A pan-tilt camera of 0.7 kg hangs under a bar at the top of a rover's mast, with its pan axis leaning 20° from upright. The bar fits between two upright plates whose inner faces are 140 mm apart, each with one 5.5 mm hole on the common axis, and the camera's bracket lies flat against its underside with two M4 screws 38 mm to each side of the middle. Jolts triple the weight to 21 N, acting about 20 mm ahead of the axis; one bar is needed.

Bending is slight: 21 N in the middle of 140 mm gives 0.7 N m. The bar should instead be easy to fix things to and to set at an angle. Slotted 20 mm profile in 6063-T6 does both as bought, so the work is one sawn length of 140 mm and two threads.

The bracket's screws go into nuts in the lower slot. They need no drilled holes, and the camera can be shifted sideways to centre it. The slot's flat lips give the bracket a seat.

The core is tapped M5, 14 mm deep, at both ends. One screw through each plate clamps the bar, and the bar can be turned to 20° before they are tightened. The camera tries to turn it back with 21 N x 20 mm = 0.42 N m. Friction at the two end faces holds that with about 200 N of clamping at each, a small part of what an M5 screw gives.

The part in CadQuery (millimetres):

```python
"""Mast crossbar, drawn standing on end: z runs along the bar from one end face, so its middle is at z = 70."""

import cadquery as cq

PLATE = 3
PROFILE, PROFILE_CORE, PROFILE_TAP, SLOT_LIP = 20, 4.2, 14, 1.6  # profile 20, slot 6
PROFILE_SLOT = [(3.1, 0), (3.1, SLOT_LIP), (5.6, SLOT_LIP), (5.6, 3.3), (2.8, 6.1)]  # half width, depth
MAST_X = 83
CROSSBAR_HALF = MAST_X - PROFILE / 2 - PLATE


def profile_outline():
    """The outline of the slotted mast profile, corner by corner."""
    h = PROFILE / 2
    side = [(h, 1 - h), *[(h - depth, -w) for w, depth in PROFILE_SLOT], *[(h - depth, w) for w, depth in PROFILE_SLOT[::-1]], (h, h - 1)]
    return [(x * c - y * s, x * s + y * c) for c, s in ((1, 0), (0, 1), (-1, 0), (0, -1)) for x, y in side]


length = 2 * CROSSBAR_HALF

bar = (
    cq.Workplane("XY")
    .polyline(profile_outline())
    .close()
    .moveTo(0, 0)
    .circle(PROFILE_CORE / 2)
    .extrude(length)
    .faces("<Z")
    .workplane()
    .hole(5, PROFILE_TAP)
    .faces(">Z")
    .workplane()
    .hole(5, PROFILE_TAP)
)

result = bar
```
